Under a spraying drone, a crossbar joins the two front legs and a support tube runs aft from its middle. Both are carbon tubes of 20 mm diameter, level and at right angles. The support tube ends 22 mm short of the crossbar's axis and has a 4.2 mm cross hole 42 mm from that axis. The part joins them without drilling the crossbar, which is slid through. It also carries a forward-looking radar of 75 g below and ahead of the crossbar. The radar has a flat top, 66 x 40 mm, with two M4 threads 54 mm apart, and must be removable on its own. Allow ten times its weight, 7.4 N, for a hard landing. Sixty are needed each year, for use in dust and wash-down.

Two crossing bores and a bracket make an awkward milling job but an easy print, so this is PA12 from powder.

The crossbar runs through a 28 mm barrel, 44 mm long and bored 20.3 mm. As the bar may not be drilled, the barrel is slit along its top and one M4 bolt through 12 mm of lugs closes it. The support tube goes 36 mm into a 27 mm socket and is held by an M4 bolt through its hole. Flats 24 mm apart give that bolt's head and nut a square seat on the round socket.

The radar hangs on a 4 mm plate whose underside is 24 mm below the crossbar's axis. Its screws stand 30 mm ahead of that axis, 16 mm clear of the barrel, so a key reaches them straight from above. At 7.4 N the plate bends about a 16 mm wide neck, 20 mm behind the screws: 148 N mm, or 3.5 MPa.

The part in FreeCAD (millimetres):

```python
"""Front cross tee."""

import FreeCAD as App
import Part
from FreeCAD import Vector

PRINT_FIT = 0.3
BAR_D = 20
BAR_SOCKET = 58
BAR_GAP = 22
BAR_BOLT = 42
BAR_GRIP = 24
PINCH_GRIP = 12
PINCH_SLIT = 2.5
RADAR_Y = 30
RADAR_DROP = 24
X, Y, Z = Vector(1, 0, 0), Vector(0, 1, 0), Vector(0, 0, 1)


def block(x0, x1, y0, y1, z0, z1, r=0):
    box = Part.makeBox(x1 - x0, y1 - y0, z1 - z0, Vector(x0, y0, z0))
    if r:
        box = box.makeFillet(r, [e for e in box.Edges if e.BoundBox.ZLength > (z1 - z0) / 2])
    return box


def posts(d, spots, direction, length):
    """Round bosses or holes that start at each spot."""
    return [Part.makeCylinder(d / 2, length, spot, direction) for spot in spots]


def seat(d, at, direction, length):
    """A bore with a lead-in at its mouth."""
    return posts(d, [at], direction, length) + [Part.makeCone(d / 2 + 0.6, d / 2, 0.6, at, direction)]


def bolt_through(at, direction):
    """An M4 hole across the support tube's socket, with a spot face at each end."""
    holes = posts(4.2, [at - direction * 15], direction, 30)
    for s in (-1, 1):
        holes += posts(14, [at + direction * (s * BAR_GRIP / 2)], direction * s, 3)
    return holes


RADAR_SCREWS, CROSS_D = [(s * 27, -RADAR_Y) for s in (-1, 1)], BAR_D + 8
radar = True

solids = posts(CROSS_D, [Vector(-22, 0, 0)], X, 44)
solids += posts(BAR_D + 7, [Vector(0, 0, 0)], Y, BAR_SOCKET)
cuts = []
if radar:
    solids.append(block(-8, 8, -10, 6, 4 - RADAR_DROP, 0))
    solids.append(block(-33, 33, -RADAR_Y - 8, 6, -RADAR_DROP, 4 - RADAR_DROP, r=4))
    cuts += posts(4.5, [Vector(x, y, -RADAR_DROP) for x, y in RADAR_SCREWS], Z, 4)

# Lug, slit and M4 hole of the clamp round the cross tube, on its +z side
reach = CROSS_D / 2 + 4.5
solids += posts(11, [Vector(0, -PINCH_GRIP / 2, reach)], Y, PINCH_GRIP)
solids.append(block(-5.5, 5.5, -PINCH_GRIP / 2, PINCH_GRIP / 2, reach - 6.5, reach))
cuts.append(block(-23, 23, -PINCH_SLIT / 2, PINCH_SLIT / 2, 0, reach + 6))
cuts += posts(4.5, [Vector(0, -PINCH_GRIP, reach)], Y, 2 * PINCH_GRIP)

cuts += posts(BAR_D + PRINT_FIT, [Vector(-30, 0, 0)], X, 60)
cuts += seat(BAR_D + PRINT_FIT, Y * BAR_SOCKET, Y * -1, BAR_SOCKET - BAR_GAP)
cuts += bolt_through(Y * BAR_BOLT, X)

piece = solids[0].multiFuse(solids[1:]).removeSplitter()
for tool in cuts:
    piece = piece.cut(tool)

result = piece.removeSplitter()
Part.show(result)
```
